- Covers the outer end of a pool robot's rear wheel and hides its axle screw.
- Datum: the wheel's outer rim face, on its axis; outward is positive.
- The wheel's recess is 55.4 mm across and 6.5 deep. A bead narrows it to 54.6 between -0.9 and -1.4, with a ramp behind it down to -2.
- Inside, a disc 34 across reaches -3.0, and a screw head 7.4 across reaches +0.2.
- The wheel's flange is 70.8 across; stay inside it.
- The track wraps the wheel's rear half. It is 71 across inside, and its edge reaches +2.5.
- Nothing may stand out more than 5 mm, as this is the robot's widest point.
- It turns with the wheel and gets knocks from pool walls, sun and chlorine.
- The owner must get it off with a screwdriver and push it back on.
- Two on each robot: 80,000 a year.

A part that is knocked, seen and taken off by hand should hold without screws. It is an ASA moulding that snaps behind the wheel's bead.

- A skirt reaches 4.6 mm into the recess. Four barbs on it, each 10 mm wide, pass the bead by about 0.35 mm. Their backs slope, so a pry brings them out again.
- Four short barbs ask less force than a full ring would. Each needs a small slide in the mould.
- The rim is 70 mm across, just inside the flange, and rests on the wheel's face.
- A notch 12 mm wide in the rim takes the screwdriver. It is 1.6 mm high, so the track covers it on the wheel's rear half: the wheel must first be turned until the notch faces ahead.
- The outside stands 4.5 mm out. Its wall, 2 to 2.5 mm thick, passes over the screw head with 1.2 mm to spare.
- The face has a shallow ring-shaped step.

The part in FreeCAD (millimetres):

```python
"""Idler cap, for the rear wheel. z points outward from the wheel's inner face; the datum, its outer rim face, lies at z = WHEEL_L = 31.5."""

import math
import FreeCAD as App
import Part
from FreeCAD import Vector

SHUT_OFF = 3  # the lean of a window's edge along which steel shuts on steel
HALF_WIDTH = 200
REAR_AXLE = (-167.5, 41)  # y, z
BAND = 3
TREAD_H = 2.5
LUG_H = 5
REAR_R = REAR_AXLE[1] - TREAD_H - BAND / 2  # pitch radius
WHEEL_X = 164
WHEEL_L = 31.5
WHEEL_RIM = 2.5
REAR_CAP_R = 35
CAP_WALL = 2
BEAD, BARB_W = 0.4, 10


def tan(degrees):
    return math.tan(math.radians(degrees))


def rect(x0, x1, y0, y1, z):
    """A closed rectangular wire at height z."""
    return Part.makePolygon([Vector(x0, y0, z), Vector(x1, y0, z), Vector(x1, y1, z), Vector(x0, y1, z), Vector(x0, y0, z)])


def turned(profile):
    """A solid of revolution through (radius, height) corners."""
    points = [Vector(r, 0, z) for r, z in profile]
    return Part.Face(Part.makePolygon(points + points[:1])).revolve(Vector(0, 0, 0), Vector(0, 0, 1), 360)


def wheel_bore(radius):
    return radius - BAND / 2 - LUG_H - 0.3 - WHEEL_RIM


def cap_skirt(radius, top):
    """The skirt with four barbs that snap behind a wheel's bead."""
    r, end = wheel_bore(radius) - BEAD - 0.05, WHEEL_L - 4.6
    barbs = turned([(r - 1, end), (r - 0.1, end), (r + BEAD, WHEEL_L - 3), (r + BEAD + 0.02, WHEEL_L - 2.1), (r, WHEEL_L - 1.5), (r - 1, WHEEL_L - 1.5)])
    sector = Part.makeBox(radius, BARB_W, top, Vector(0, -BARB_W / 2, 0))
    return [turned([(r - 1.5, top), (r - 1.3, end), (r - 0.1, end), (r, WHEEL_L), (r + BEAD + 0.05, WHEEL_L), (r + BEAD + 0.1, top)]),
            *(barbs.common(sector.rotated(Vector(0, 0, 0), Vector(0, 0, 1), 90 * k)) for k in range(4))]


def cap_notch(r):
    """For the screwdriver that pries a cap off."""
    start, end = WHEEL_L + 1.6, WHEEL_L - 1
    grow = (start - end) * tan(SHUT_OFF)
    return Part.makeLoft([rect(r - 3, r + 1, -6, 6, start),
                          rect(r - 3 - grow, r + 1 + grow, -6 - grow, 6 + grow, end)], True, True)


top, r, w = HALF_WIDTH - WHEEL_X, REAR_CAP_R, CAP_WALL
cap = turned([(0, top - 0.6), (8, top - 0.6), (8.5, top - 1.1), (21.5, top - 1.1), (22.5, top - 3.4), (23.7, top - 3.4), (r - 3.5, top), (r - 0.15, top), (r, WHEEL_L), (r - w, WHEEL_L),
              (r - w - 0.2, top - w), (r - 3.2, top - w), (24.2, top - 3.4 - w), (21, top - 3.4 - w), (20, top - 1.1 - w), (0, top - 1.1 - w)])
rim = [e for e in cap.Edges if isinstance(e.Curve, Part.Circle)
       and abs(e.Curve.Radius - (r - 0.15)) < 1e-4 and abs(e.Curve.Center.z - top) < 1e-4]
cap = cap.makeFillet(1.2, rim)
cap = cap.fuse(cap_skirt(REAR_R, top - 3.3)).removeSplitter()
cap = cap.cut(cap_notch(r)).removeSplitter()

result = cap
Part.show(result)
```
